- Needed: 480 a year, eight for each drone.
- Holds the ends of two bracing cords under an arm, so that a sideways push on one arm is shared with its neighbours.
- Arm: level aluminium tube, 25 mm outside, 1.5 mm wall, with one 8 mm hole in its underside. That hole is the datum.
- Cords: 1.2 mm aramid, one to each side, leaving at 67.5° to the arm, toward the hub. They are hitched by hand.
- Load: a 50 N push at the motor puts about 60 N into one cord while the other goes slack.
- Fixing may go round the tube, but no more holes may be made in it.
- Stands outdoors in full sun.

A cord on one side tries both to slide the holder along the tube and to roll it round. A 7.5 mm peg in the tube's hole stops both. Rolling is the harder case: 55 N at 24.5 mm from the axis puts about 115 N on the peg, or 2.6 MPa.

The cords go through 3.5 mm eyes, 16 mm either side, in a cross bar 42 mm long, 16 wide and 7 thick. Outside each eye 3.25 mm remains, which sees about 1.3 MPa in shear. A thin cradle, 43 mm long, follows the tube, and a cable tie on each tail holds it up.

I print it in ASA, which stands sunlight. It is built on the cross bar, so the cords pull along the layers rather than splitting them; the tails need supports. The peg is loaded across its layers, which its low stress allows.

The model, in CadQuery:

```python
"""Line anchor. A cross bar with an eye for each line; its peg takes the lines' pull into the tube.

The origin is on the tube's axis, straight above the middle of its hole; x runs along the tube and z points up.
"""

import cadquery as cq

TUBE_D, TUBE_WALL = 25, 1.5
TUBE_R = TUBE_D / 2
TAIL_L, TAIL_W, TAIL_Z = 43, 14, -15.5  # the thin cradle that two ties hold under a tube
HOLDER_Z = -22  # underside of the cross bar
ANCHOR_L = 16
ANCHOR_W = 42
ANCHOR_T = 7
EYE_AT, EYE_D = 16, 3.5
PEG_D = 7.5


def cradle(length):
    """The thin cradle under a tube, thickened over a length in its middle."""
    top = -(TUBE_R ** 2 - (TAIL_W / 2) ** 2) ** 0.5 - 0.3
    ramp = TAIL_Z - HOLDER_Z
    half = [(length / 2, HOLDER_Z), (length / 2 + ramp, TAIL_Z), (TAIL_L / 2, TAIL_Z), (TAIL_L / 2, top)]
    tube = cq.Workplane("YZ").circle(TUBE_R).extrude(TAIL_L, both=True)
    return (
        cq.Workplane("XZ")
        .polyline(half + [(-x, z) for x, z in reversed(half)])
        .close()
        .extrude(TAIL_W / 2, both=True)
        .cut(tube)
    )


bar = (
    cq.Workplane("XY", origin=(0, 0, HOLDER_Z))
    .box(ANCHOR_L, ANCHOR_W, ANCHOR_T, centered=(True, True, False))
    .edges("|Z")
    .fillet(5)
)
peg = (
    cq.Workplane("XY", origin=(0, 0, HOLDER_Z + ANCHOR_T))
    .circle(PEG_D / 2)
    .extrude(-HOLDER_Z - ANCHOR_T - TUBE_R + TUBE_WALL + 1)
    .faces(">Z")
    .chamfer(0.5)
)
eyes = (
    cq.Workplane("XY", origin=(0, 0, HOLDER_Z))
    .pushPoints([(0, -EYE_AT), (0, EYE_AT)])
    .circle(EYE_D / 2)
    .extrude(ANCHOR_T)
)

result = cradle(ANCHOR_L).union(bar).union(peg).cut(eyes)
```
